A rover's wheel axle leaves its bearing housing here, in abrasive lunar dust. This part closes the housing and holds the seals. Heights z run outward along the axle from the body's wall.

- Housing: 28 H7 bore, front face at z 4, flange 42 mm square.
- Bearing spring: pushes outward with 120 N through a 20 × 28 mm shim, whose outer face lies at z −0.5.
- Lip seal 19 × 25 × 4 mm, free of the spring's thrust; felt ring 19 × 24 mm, 4 mm thick when free.
- Axle: 19 mm seal land, then a 28 mm flange from z 8.5. The wheel hub's back is at z 11. Both turn at 6 rpm.
- Screws: four M4 on a 32 mm square; two M2 at (18, 8) and (−18, −8) hold the closed unit together on the bench.
- Eight a year.

The cover must centre a seal on the axle, so its fits are turned from 7075-T6 bar in two chuckings. The 3 mm flange is then milled to the housing's 42 mm square.

A spigot of 27.97 mm centres it in the housing. The spigot ends at z −0.5 and carries the shim, while the lip seal starts at z 0. The spring's 120 N therefore passes into the cover and leaves the seal alone. On the bench the two M2 screws share it, 60 N each.

The felt sits in a 3 mm groove outside the lip seal, squeezed from 4 mm, and catches dust first. A 1 mm lip with a 20 mm bore keeps it in. Both rings go in from the spigot side.

Outside, a nose of 32 mm with a 29 mm bore reaches 2 mm over the axle's flange and stops 0.5 mm short of the hub. This makes a labyrinth with 0.5 mm gaps that never rubs.

The model, in OpenSCAD:

```openscad
// Seal cover. Holds the lip seal and the felt; its nose stands round the axle's flange as a labyrinth.

$fn = 96;
eps = 0.01;

LEAD_IN = 0.4;                    // chamfer of bores and spigots
SLIP = 0.03;                      // play of a pilot, off the shaft
CLEAR_M2 = 2.4;
CLEAR_M4 = 4.5;
BOSS_D = 32;
HUB_BACK = 11;
FLANGE_D = 28;
FLANGE_BACK = 8.5;
LAND_D = 19;
BEARING_OD = 28;
BEARING_W = 7;
OUTER_BEARING_Z = -10;
SHOULDER_Z = OUTER_BEARING_Z + BEARING_W;
SPRING_L = 2;
SHIM_T = 0.5;
SPIGOT_Z = SHOULDER_Z + SPRING_L + SHIM_T;
// flanges: across flats, across corners, M4 pitch
SQUARE = 42;
SQUARE_D = 55;
BOLT_SQUARE = 32;
HOUSING_T = 4;
COVER_T = 3;
COVER_SCREWS = [[18, 8], [-18, -8]];
SEAL_D = 25;
SEAL_W = 4;
SEAL_Z = SPIGOT_Z + 0.5;
FELT_D = 24;
FELT_W = 3;
FELT_Z = SEAL_Z + SEAL_W;
COVER_TOP = HOUSING_T + COVER_T;
COVER_OUTLINE = [
    [SEAL_D, SPIGOT_Z, 0.3],
    [BEARING_OD - SLIP, SPIGOT_Z, LEAD_IN],
    [BEARING_OD - SLIP, HOUSING_T, 0],
    [SQUARE_D, HOUSING_T, 0],
    [SQUARE_D, COVER_TOP, 0],
    [BOSS_D, COVER_TOP, 0],
    [BOSS_D, HUB_BACK - 0.5, 0],
    [FLANGE_D + 1, HUB_BACK - 0.5, 0],
    [FLANGE_D + 1, FLANGE_BACK - 0.5, 0],
    [LAND_D + 1, FLANGE_BACK - 0.5, 0],
    [LAND_D + 1, FELT_Z + FELT_W, 0],
    [FELT_D, FELT_Z + FELT_W, 0],
    [FELT_D, FELT_Z, 0],
    [SEAL_D, FELT_Z, 0]
];

// The point (radius, z) of a corner of a turned outline.
function corner(p) = [p[0] / 2, p[1]];

// The point at a distance from a, on the way to b.
function toward(a, b, distance) = a + distance * (b - a) / norm(b - a);

// The points (radius, z) of a turned outline, with its chamfers cut.
function broken(outline) = let (n = len(outline)) [
    for (k = [0 : n - 1])
        let (p = corner(outline[k]), size = outline[k][2])
        for (step = size > 0 ? [-1, 1] : [0])
            step == 0 ? p : toward(p, corner(outline[(k + step + n) % n]), size)
];

// Revolves a turned outline about z.
module turn(outline) {
    rotate_extrude()
        polygon(broken(outline));
}

// A drill that goes down from z = 0, through a plate of the given depth.
module drill(d, depth) {
    translate([0, 0, -depth - eps])
        cylinder(d = d, h = depth + 2 * eps);
}

// Cuts four flats on a turned flange, and drills its corners.
module squared(top, d, depth, width = SQUARE) {
    difference() {
        intersection() {
            children();
            cube([width, SQUARE, 400], center = true);
        }
        for (x = [-1, 1], y = [-1, 1])
            translate([x * BOLT_SQUARE / 2, y * BOLT_SQUARE / 2, top])
                drill(d, depth);
    }
}

module cover() {
    difference() {
        squared(COVER_TOP, CLEAR_M4, COVER_T)
            turn(COVER_OUTLINE);
        for (p = COVER_SCREWS)
            translate([p[0], p[1], COVER_TOP])
                drill(CLEAR_M2, COVER_T);
    }
}

cover();
```
